- First gear of a small toy's drive, on the motor's shaft.
- The shaft is 2 mm steel, with a knurl 2.2 mm across, and stands 9.5 mm out of the motor.
- It drives a moulded acetal wheel: 36 teeth, module 0.5, pressure angle 20°, profile shift −0.3. The ratio is 4:1 and the centre distance 11.3 mm.
- The wheel's teeth lie between 6.0 and 8.5 mm from the motor's face and can float by 0.4 mm.
- Speed 6,500 rpm in both directions; torque up to 0.6 mN m running, 1.7 mN m stalled.
- Greased once, for life. It must run quietly.
- 200,000 a year, fitted with a hand press.

A ratio of 4:1 against 36 teeth means nine teeth. So few would be badly undercut at the root, so I shift the profile outward by 0.3 module, which matches the wheel's −0.3. The tips come out at 5.7 mm.

The load is light: stalled, 1.7 mN m on a 2.25 mm radius is 0.8 N at the teeth. Acetal carries that, runs quietly with grease and moulds to final shape, so nothing is cut.

The bore is 1.96 mm, to grip the knurl. It leaves 0.8 mm of plastic under the tooth roots, which must stand the press fit without splitting. A lead-in on the motor side guides the shaft.

The pinion is 3.2 mm long. Pressed on until its far face is 9 mm from the motor, it overlaps the wheel's teeth by 0.2 mm on one side and 0.5 mm on the other. A plain outline without a hub lets it leave the mould straight.

CAD program (CadQuery, mm):

```python
"""Motor pinion. Its axis is y: the far face lies at y = 0, 9 mm from the motor's face, and +y points to the motor."""

import math
import cadquery as cq


def sin(degrees):
    return math.sin(math.radians(degrees))


def cos(degrees):
    return math.cos(math.radians(degrees))


def tan(degrees):
    return math.tan(math.radians(degrees))


PRESS = 0.04  # a bore that takes a knurl is so much smaller than the plain shaft; the knurl itself is 0.2 larger than the shaft
MODULE, BACKLASH, SHIFT = 0.5, 0.05, 0.3
PINION_TEETH = 9
PINION_FACE = 3.5
SHAFT_D = 2


def teeth(count, shift, start=0.0):
    """An involute spur gear's outline, with a tooth at the angle start."""
    pitch = MODULE * count / 2
    base, root, tip = pitch * cos(20), pitch - MODULE * (1.25 - shift), pitch + MODULE * (min(1, 1.2 - shift) + shift)
    involute = lambda r: math.tan(math.acos(base / r)) - math.acos(base / r) if r > base else 0
    half = lambda r: math.degrees((MODULE * (math.pi / 2 + 2 * shift * tan(20)) - BACKLASH) / (2 * pitch) + involute(pitch) - involute(r))
    at = lambda r, angle: (r * cos(angle), r * sin(angle))
    radii = (root, (max(root, base) + tip) / 2, tip)
    outline = cq.Workplane("XZ").moveTo(*at(root, start - half(root)))
    for middle in (start + 360 * k / count for k in range(count)):
        rising, falling = [at(r, middle - half(r)) for r in radii], [at(r, middle + half(r)) for r in radii[::-1]]
        outline = (
            outline.threePointArc(rising[1], rising[2])
            .lineTo(*falling[0])
            .threePointArc(falling[1], falling[2])
            .lineTo(*at(root, middle + 360 / count - half(root)))
        )
    return outline.close()


bore = SHAFT_D - PRESS

# A bore for a 2 mm shaft, with a lead-in at the motor's side
result = (
    teeth(PINION_TEETH, SHIFT)
    .extrude(-(PINION_FACE - 0.3))
    .faces(">Y")
    .workplane(origin=(0, 0, 0))
    .cskHole(bore, bore + 0.4, 90)
)
```
